Service staff plug in two motors through a window in a robot's forearm, and the window needs a closure that comes off with one tool. The window is 100 x 56 mm with 9.5 mm corners, in a milled flat of 126.5 x 70.5 mm. Seen from the window's centre, four M4 threads, 9 mm deep, lie at ±56.5 mm along and ±27 mm across. The lid faces outward on a moving arm amid weld spatter, and carries no load beyond a knock. Build 400 a year.

A flat plate on a milled flat closes the window without any forming, so this is 2 mm 5052-H32 sheet, laser-cut and painted. Aluminium keeps the mass down this far out on the arm.

At 124 x 68 mm it overlaps the window by 12 mm at the ends and 6 mm along the sides, and stays inside the milled flat. The 6 mm corners don't catch a sleeve, but the laser leaves the edges sharp, so the lid is tumbled to a 0.3 mm edge break before paint. The four holes are 4.5 mm for M4, with at least 3 mm of sheet outside them. There is no gasket: it keeps spatter and fingers out, but not fine dust.

The model, in OpenSCAD:

```openscad
// Forearm lid. Behind it a hand plugs the wrist motors in, when their belts are set and the forearm is on the neck.
//
// The origin lies on the forearm's axis: the window's centre is at (-342.5, 70, 0), x runs along the window and y points outward.

$fn = 96;

SHEET = 2;
CLEAR = 4.5;  // M4
FORE_FAR = 70;

CROWN = [-342.5, FORE_FAR, 0];
CROWN_LID = [124, 68];
CROWN_R = 6;
CROWN_BOLTS = [for (i = [-1, 1], j = [-1, 1]) [i * 56.5, j * 27]];

module rounded_rectangle(size, r) {
    offset(r = r)
        square([size.x - 2 * r, size.y - 2 * r], center = true);
}

// Round holes in the sketch.
module pierce(points, d) {
    difference() {
        children();
        for (p = points)
            translate(p) circle(d = d);
    }
}

module lid() {
    translate(CROWN)
        rotate([-90, 0, 0])
            linear_extrude(height = SHEET)
                pierce(CROWN_BOLTS, CLEAR)
                    rounded_rectangle(CROWN_LID, CROWN_R);
}

lid();
```
